Turning on a robot's base, this link holds the upper arm from both sides and leads the cables up to it. Heights count from the floor and lengths from the vertical axis: below, it sits on a reducer output of 97 mm diameter at 212 mm height, with twelve M5 threads on a 62 circle, and runs over a deck at 189 mm; the arm's axis lies 50 mm ahead at 365 mm height, its root is 126 mm wide, and it swings from 95° back to 135° forward. Hubs on that axis need 111 mm bores and M4 threads on a 120 circle, with faces 77 mm either side of the centre. Peak torques are 137 N·m about the vertical axis and 233 N·m about the arm's, a fixed pin between 72 and 81 mm radius, up to 209 mm height, must stop it at 171°, and 250 are needed a year for IP54.

The shape is a hollow foot with two cheeks and a cable way rising inside, so I cast it in A356 with sand cores. The cheeks stand 130 mm apart, which leaves the arm's root 2 mm on each side, and are 12 mm thick for the hub screws. Both bores are finished in one set-up so that the arm's bearings line up.

Between the cheeks the saddle lies at 261 mm and falls away to the front, which lets the arm dip to 135°. The M5 screws to the reducer go in from above through a 72 mm hole in the saddle, just wider than their heads on the 62 circle; a flush lid closes it.

A lug 10 mm wide hangs inside the skirt down to 198 mm height, so it overlaps the stop pin by 11 mm. A slot in the skirt lets one see whether the pin has been bent.

The model, in CadQuery:

```python
"""Turret."""

import math
import cadquery as cq

SHOULDER_X, SHOULDER_Z = 50, 365
RIGHT, LEFT = -1, 1  # the sign of y
UP, DOWN, FRONT, BACK = (0, 0, 1), (0, 0, -1), (1, 0, 0), (-1, 0, 0)
WALL = 5
STOCK = 2
LEAD = 0.5
PITCH = {3: 0.5, 4: 0.7}
CLEAR = {3: 3.4, 4: 4.5, 5: 5.5, 6: 6.6, 8: 9}
DRILL_POINT, REAMED, PIN_PRESS = 140, 0.2, 0.02  # a dowel's hole is reamed under size


class Cut:
    """Holes of one size: their mouths, the way out, and "bore", "seat" (a fit), "drill", "ream" or "tap"."""

    def __init__(self, kind, at, way, d, depth, lead=0, runout=3):
        self.kind, self.at, self.way = kind, at, way
        self.d, self.depth, self.lead = d, depth, lead
        self.runout = runout  # pitches that a tap drill goes beyond the thread


def facing(at, way):
    """The plane whose z points along way."""
    return cq.Plane(at, xDir=(0, 1, 0) if way[0] else (1, 0, 0), normal=way)


def circle_of(at, way, pcd, count, start=0):
    """The points of a bolt circle."""
    plane = facing(at, way)
    turns = [math.radians(start + 360 * k / count) for k in range(count)]
    return [plane.toWorldCoords((pcd / 2 * math.cos(t), pcd / 2 * math.sin(t), 0)).toTuple() for t in turns]


def on_side(points, side, y):
    return [(x, side * y, z) for x, z in points]


def turned(profile):
    """The solid of a closed (diameter, z) profile about z."""
    return cq.Workplane("XZ").polyline([(d / 2, z) for d, z in profile]).close().revolve(360, (0, 0, 0), (0, 1, 0))


def core_depth(cut):
    """A tap drill goes a few pitches beyond the thread."""
    return cut.depth + cut.runout * PITCH[cut.d]


def machine(part, *cuts):
    """Takes these holes out of the part."""
    for cut in cuts:
        d, depth = cut.d, cut.depth
        profile = [(0, 0), (d + 2 * cut.lead, 0)]
        if cut.lead:
            profile.append((d, -cut.lead))
        profile.append((d, -depth))
        if cut.kind == "tap":
            d, depth = d - PITCH[cut.d], core_depth(cut)
        if cut.kind == "ream":
            d, depth = round(d - REAMED, 1), depth + 1
        if d < cut.d:
            profile += [(d, -cut.depth), (d, -depth)]
        point = d / 2 / math.tan(math.radians(DRILL_POINT / 2)) if cut.kind in ("drill", "tap", "ream") else 0
        tool = turned(profile + [(0, -depth - point)]).val()
        part = part.cut(cq.Workplane().newObject([tool.moved(facing(at, cut.way).location) for at in cut.at]))
    return part


def rod(at, way, d, length):
    """A cylinder."""
    return cq.Workplane(facing(at, way)).circle(d / 2).extrude(length)


def block(x0, x1, y0, y1, z0, z1):
    corner = (min(x0, x1), min(y0, y1), min(z0, z1))
    return cq.Workplane("XY", origin=corner).box(abs(x1 - x0), abs(y1 - y0), abs(z1 - z0), centered=False)


MARK_WIDE = 4  # an axis is at zero when a key of this width lies in the marks of both its links


def notch(at, way, out, long):
    """A zero mark, milled into a rim: the middle of its round end, the way to the cutter, the way out of the rim, and its length."""
    plane = cq.Plane(at, xDir=out, normal=way)
    return cq.Workplane(plane).center(MARK_WIDE / 2, 0).slot2D(2 * MARK_WIDE, MARK_WIDE).extrude(-long)


SHARP = "sharp"  # marks a corner in an outline


def section(z, x0, x1, half, n):
    """A superellipse across z: n = 2 is an ellipse, 6 nearly square."""
    x, wide, edges = (x0 + x1) / 2, (x1 - x0) / 2, []
    for high in (half, -half):
        turns = [k * math.pi / 400 for k in range(401)]
        fine = [
            cq.Vector(
                x + wide * math.copysign(abs(math.cos(t)) ** (2 / n), math.cos(t)),
                high * abs(math.sin(t)) ** (2 / n) * (0 < k < 400),
                z,
            )
            for k, t in enumerate(turns)
        ]
        run = [0]
        for a, b in zip(fine, fine[1:]):
            run.append(run[-1] + (b - a).Length)
        points = [fine[0]]
        for k in range(1, 12):
            s = run[-1] * k / 12
            i = max(j for j, r in enumerate(run) if r <= s)
            points.append(fine[i] + (fine[i + 1] - fine[i]) * ((s - run[i]) / (run[i + 1] - run[i])))
        points.append(fine[-1])
        ways = [cq.Vector(0, way * high, 0).normalized() * (run[-1] / 12) for way in (1, -1)]
        edges.append(cq.Edge.makeSpline(points, tangents=ways, parameters=list(range(13)), scale=False))
    return cq.Wire.assembleEdges(edges)


def even(rows, count):
    """Rows at even steps, on curves that pass through the given ones and never overshoot them."""
    steps = [math.hypot(b[0] - a[0], max(abs(v - u) for u, v in zip(a[1:4], b[1:4]))) for a, b in zip(rows, rows[1:])]
    rates = [[(v - u) / h for u, v in zip(a, b)] for a, b, h in zip(rows, rows[1:], steps)]
    slopes = [rates[0], *([2 * p * q / (p + q) if p * q > 0 else 0 for p, q in zip(a, b)] for a, b in zip(rates, rates[1:])), rates[-1]]
    out = []
    for i in range(count):
        s, k = i * sum(steps) / (count - 1), 0
        while k < len(steps) - 1 and s > steps[k]:
            s, k = s - steps[k], k + 1
        t, h = s / steps[k], steps[k]
        out.append([(1 + 2 * t) * (1 - t) ** 2 * a + t * (1 - t) ** 2 * h * p + t * t * (3 - 2 * t) * b + t * t * (t - 1) * h * q for a, b, p, q in zip(rows[k], rows[k + 1], slopes[k], slopes[k + 1])])
    return out


def body(rows, wall=0, count=16):
    """A smooth solid through rows (along z, from, to, half width, n); with wall, the room inside it."""
    rows = [(z, x0 + wall, x1 - wall, half - wall, n) for z, x0, x1, half, n in rows]
    return cq.Workplane(obj=cq.Solid.makeLoft([section(*row) for row in even(rows, count)]))


def inset(outline, by):
    """An outline moved inward."""
    points = [cq.Vector(p[0], p[1], 0) for p in outline]
    hand = math.copysign(1, sum(a.cross(b).z for a, b in zip(points, points[1:] + points[:1])))
    out = []
    for k, here in enumerate(points):
        a, b = (here - points[k - 1]).normalized(), (points[(k + 1) % len(points)] - here).normalized()
        mean = (a + b).normalized()
        step = cq.Vector(-mean.y, mean.x, 0) * (hand * by / (mean.dot(a) if SHARP in outline[k] else 1))
        out.append((here.x + step.x, here.y + step.y, *outline[k][2:]))
    return out


def curve(outline, y):
    """The closed wire of an (x, z) outline at y: splines from corner to corner."""
    points = [cq.Vector(p[0], y, p[1]) for p in outline] * 2
    corners = [k for k, p in enumerate(outline) if SHARP in p]
    runs = [points[a:b + 1] for a, b in zip(corners, corners[1:] + [corners[0] + len(outline)])]
    return cq.Wire.assembleEdges([cq.Edge.makeSpline(run) if len(run) > 2 else cq.Edge.makeLine(*run) for run in runs])


def slab(outline, half, draft=1.5):
    """An outline drawn out to both sides of y = 0, with draft."""
    edge = inset(outline, half * math.tan(math.radians(draft)))
    return cq.Workplane(obj=cq.Solid.makeLoft([curve(edge, -half), curve(outline, 0), curve(edge, half)], True))


def rounded(corners, r):
    """A rectangle with round corners."""
    plain = cq.Wire.makePolygon([cq.Vector(*p) for p in corners], close=True)
    return plain.fillet2D(r, plain.Vertices())


def shifted(outline, dx, dz):
    return [(p[0] + dx, p[1] + dz, *p[2:]) for p in outline]


class REDUCER_1:  # size 32: the arm at peak torque and full swing tilts its bearing with 330 N m
    """A strain wave unit. Its flange seats on z = 0, its body lies below and its output looks up."""
    out_z = 23
    out_d = 97
    out_pcd = 62
    out_count = 12
    out_screw = 5


PILOT = 2
DECK_Z = 189
COLUMN_R = 88  # at the deck
STOP_INNER = 72
LUG_WIDE, LUG_FILLET, LUG_Z, SIGHT_SLOT = 10, 3.2, 198, (6, 160)  # the turret's lug hangs down to LUG_Z; the slot's width and angle
SKIRT_Z, SKIRT_BORE, SKIRT_MOUTH = DECK_Z + 1, 164, 165
OUTPUT_1_Z = DECK_Z + REDUCER_1.out_z
FLOOR_UNDER, FLOOR_TOP, FLOOR_HOLE, FLOOR_FACED = OUTPUT_1_Z - PILOT, OUTPUT_1_Z + 10, 46, 73
TURRET_ROWS = [(SKIRT_Z - STOCK, -88, 88, 88, 2), (210, -87, 89, 87, 2), (240, -81, 96, 85, 2.3), (280, -58, 125, 84, 3.4), (320, -50, 146, 96, 4), (370, -50, 152, 104, 4), (445, -50, 152, 104, 4)]
RIB_ROWS = [(194, -26, 34, 84, 4), (215, -16, 47, 89, 5), (245, -2, 66, 92, 7), (284, 17, 85, 93.5, 9)]
HAUNCH_ROWS = [(198, -42, 54, 83, 2.6), (220, -40, 72, 87, 3), (240, -32, 84, 89.5, 3.4), (260, -20, 96, 90.5, 3.8), (286, -4, 106, 90.5, 4.4)]  # it blends the rib into the flank
SCALLOP_D, SCALLOPS = 28, [((90, 92, 290), (58, 86, 228)), ((14, 95, 290), (-14, 90, 232))]  # a tapering flute under each of the cover's lower screws: top and tip
CHEEK_IN, CHEEK_OUT, LEDGE_Z = 65, 77, 280
SHIELD_SCREWS = [(50, 51), (-50, 51), (37, -76), (-37, -76)]
TURRET_SIDE = shifted([(0, 73.5), (30.5, 70), (56.5, 57.5), (70.5, 36.5), (74.5, 10), (72.5, -19), (62.5, -53), (52, -83), (50, -106), (62, -135, SHARP), (62, -182, SHARP),
                       (-150, -182, SHARP), (-150, -124, SHARP), (-100, -112), (-66, -92), (-63, -54), (-72.5, -19), (-74.5, 10), (-70.5, 36.5), (-56.5, 57.5), (-30.5, 70)], SHOULDER_X, SHOULDER_Z)
SADDLE_Z, SADDLE_FILLET = 261, 24
SADDLE = [(-110, 238), (-48, SADDLE_Z), (52, SADDLE_Z), (150, 198)]  # x, floor
LID_D, LID_HOLE, LID_THICK, LID_PCD = 90, 72, 3, 81  # the driver's way to the screws of axis 1, closed flush
LID_Z = SADDLE_Z - LID_THICK
DUCT = [(236, 4, 54, 52, 80), (262, 18, 64, 72, 85.5), (LEDGE_Z + 6, 30, 72, 78, 88.5)]  # z, x from and to, y from and to: the cable way in the rib
ROOF_Z, ROOT_CORE_X, ROOT_CORE_Z = SADDLE_Z - 2, 34, 273  # the room's roof; behind this x it rises into the cheeks' roots, and cores them out
CHEEK_BORE = 111
HUB_2_PCD = 120
HUB_2_THICK = 6
HUB_2_DOWEL = (4, 12)
BAND_Z = SHOULDER_Z - 70
BAND_SCREWS = 49
TURRET_PILOT = Cut("seat", [(0, 0, FLOOR_UNDER)], DOWN, REDUCER_1.out_d, PILOT, LEAD)
TURRET_HOLE = Cut("bore", [(0, 0, OUTPUT_1_Z)], DOWN, FLOOR_HOLE, FLOOR_TOP - OUTPUT_1_Z + STOCK + 1)
TURRET_RING = Cut("drill", circle_of((0, 0, OUTPUT_1_Z), DOWN, REDUCER_1.out_pcd, REDUCER_1.out_count), DOWN, CLEAR[REDUCER_1.out_screw], FLOOR_TOP - OUTPUT_1_Z + 1)
TURRET_LID_FACE = Cut("bore", [(0, 0, SADDLE_Z + 4)], UP, LID_D + 1, SADDLE_Z + 4 - LID_Z)
TURRET_LID_HOLE = Cut("seat", [(0, 0, LID_Z)], UP, LID_HOLE, 12, 1)
TURRET_LID = Cut("tap", circle_of((0, 0, LID_Z), UP, LID_PCD, 4, 45), UP, 3, 6)
TURRET_SEAT = {s: Cut("seat", [(SHOULDER_X, s * CHEEK_OUT, SHOULDER_Z)], (0, s, 0), CHEEK_BORE, CHEEK_OUT - CHEEK_IN + 1, LEAD) for s in (RIGHT, LEFT)}
HUB_2_RING = {RIGHT: (12, 15), LEFT: (8, 22.5)}  # screws, and the angle of the first
TURRET_HUB = {s: Cut("tap", circle_of(TURRET_SEAT[s].at[0], (0, s, 0), HUB_2_PCD, *HUB_2_RING[s]), (0, s, 0), 4, CHEEK_OUT - CHEEK_IN + 1) for s in (RIGHT, LEFT)}
TURRET_DOWEL = Cut("ream", circle_of(TURRET_SEAT[RIGHT].at[0], (0, RIGHT, 0), HUB_2_PCD, 1), (0, RIGHT, 0), HUB_2_DOWEL[0] - PIN_PRESS, HUB_2_DOWEL[1] - HUB_2_THICK + 2)
TURRET_CLAMP = Cut("tap", [(SHOULDER_X + i * BAND_SCREWS / 2, CHEEK_OUT, BAND_Z) for i in (1, -1)], (0, LEFT, 0), 3, 7)
TURRET_MARKS = {1: ((-COLUMN_R, 0, SKIRT_Z), DOWN, BACK, 8), 2: ((SHOULDER_X + 73, CHEEK_OUT, SHOULDER_Z), (0, LEFT, 0), FRONT, CHEEK_OUT - CHEEK_IN + 1)}
TURRET_COVER = {s: Cut("tap", on_side(shifted(SHIELD_SCREWS, SHOULDER_X, SHOULDER_Z), s, CHEEK_OUT), (0, s, 0), 3, 7) for s in (RIGHT, LEFT)}
TURRET_EARTH = Cut("tap", on_side(shifted([(50, -52)], SHOULDER_X, SHOULDER_Z), RIGHT, CHEEK_OUT), (0, RIGHT, 0), 4, 7.5)


def saddle(wall=0):
    """The gap between the cheeks; with wall, grown by that much."""
    half = CHEEK_IN + wall
    rings = []
    for x, z in SADDLE:
        low = z - 1.2 * wall
        rings.append(rounded([(x, -half, low), (x, half, low), (x, half, 500), (x, -half, 500)], SADDLE_FILLET + wall))
    return cq.Workplane(obj=cq.Solid.makeLoft(rings, True))


def duct(side):
    rings = [
        rounded([(x0, side * y0, z), (x1, side * y0, z), (x1, side * y1, z), (x0, side * y1, z)], 4)
        for z, x0, x1, y0, y1 in DUCT
    ]
    return cq.Workplane(obj=cq.Solid.makeLoft(rings, True))


def scallop(top, tip, side):
    top, tip = (cq.Vector(x, side * y, z) for x, y, z in (top, tip))
    return cq.Solid.makeCone(SCALLOP_D / 2, 1, (tip - top).Length, top, tip - top)


def turret_skin():
    skin = (
        body(TURRET_ROWS).intersect(slab(TURRET_SIDE, 110))
        .union(body(HAUNCH_ROWS, count=8).intersect(slab(inset(TURRET_SIDE, 1), 110)))
        .union(body(RIB_ROWS, count=8))
    )
    flutes = [scallop(top, tip, s) for top, tip in SCALLOPS for s in (RIGHT, LEFT)]
    skin = skin.cut(cq.Workplane().newObject(flutes))
    skin = skin.union(cq.Solid.makeCone(LID_D / 2 + 8, LID_D / 2 + 1, 18.5, cq.Vector(0, 0, LID_Z - 14), cq.Vector(*UP)))
    for s in (RIGHT, LEFT):
        skin = skin.cut(block(-120, 170, s * (CHEEK_OUT + STOCK), s * 120, LEDGE_Z + STOCK, 460))
    return skin


def turret_room():
    lug = block(-90, STOCK - STOP_INNER, -LUG_WIDE / 2 - STOCK, LUG_WIDE / 2 + STOCK, LUG_Z - STOCK, FLOOR_UNDER)
    return (
        body(TURRET_ROWS, WALL + 1)
        .intersect(block(-120, 170, -120, 120, FLOOR_TOP + STOCK, ROOT_CORE_Z))
        .cut(block(ROOT_CORE_X, 170, -120, 120, ROOF_Z, LEDGE_Z))
        .intersect(slab(inset(TURRET_SIDE, WALL + 1), 110))
        .cut(saddle(WALL + 2))
        .cut(rod((0, 0, LID_Z - 9), UP, LID_D + 4, 20))
        .union(duct(RIGHT))
        .union(duct(LEFT))
        .union(rod((0, 0, FLOOR_TOP + 10), UP, LID_HOLE - 2 * STOCK, 50))
        .union(rod((0, 0, FLOOR_UNDER - 10), UP, FLOOR_HOLE - 2 * STOCK, 30))
        .union(rod((0, 0, FLOOR_UNDER - STOCK), DOWN, SKIRT_BORE - 2 * STOCK, 45).cut(lug))
    )


def turret_gap():
    return saddle().union(rod((SHOULDER_X, -110, SHOULDER_Z), (0, 1, 0), CHEEK_BORE - 2 * STOCK, 220))


turret = turret_skin().cut(turret_gap()).cut(turret_room())
for side in (RIGHT, LEFT):
    turret = turret.cut(block(-120, 170, side * CHEEK_OUT, side * 120, LEDGE_Z, 460))
turret = turret.cut(block(-120, 120, -120, 120, SKIRT_Z - 5, SKIRT_Z))
turret = turret.cut(rod((0, 0, FLOOR_TOP), UP, FLOOR_FACED, STOCK + 1))

skirt = (  # the stop's lug stands in its bore
    cq.Sketch()
    .circle(SKIRT_BORE / 2)
    .push([(-STOP_INNER - SKIRT_BORE / 2, 0)])
    .rect(SKIRT_BORE, LUG_WIDE, mode="s")
    .reset()
    .vertices("<X")
    .fillet(LUG_FILLET)
    .reset()
)
turret = turret.cut(cq.Workplane("XY", origin=(0, 0, SKIRT_Z)).placeSketch(skirt).extrude(FLOOR_UNDER - SKIRT_Z))
turret = turret.cut(rod((0, 0, SKIRT_Z), UP, SKIRT_MOUTH, LUG_Z - SKIRT_Z))
turret = turret.cut(
    block(STOP_INNER, 95, -SIGHT_SLOT[0] / 2, SIGHT_SLOT[0] / 2, SKIRT_Z, LUG_Z - 1)
    .rotate((0, 0, 0), (0, 0, 1), SIGHT_SLOT[1])
)
for mark in TURRET_MARKS.values():
    turret = turret.cut(notch(*mark))

turret = machine(turret, TURRET_PILOT, TURRET_HOLE, TURRET_RING, TURRET_LID_FACE, TURRET_LID_HOLE, TURRET_LID, TURRET_EARTH, TURRET_DOWEL, TURRET_CLAMP)
for side in (RIGHT, LEFT):
    turret = machine(turret, TURRET_SEAT[side], TURRET_HUB[side], TURRET_COVER[side])

result = turret
```
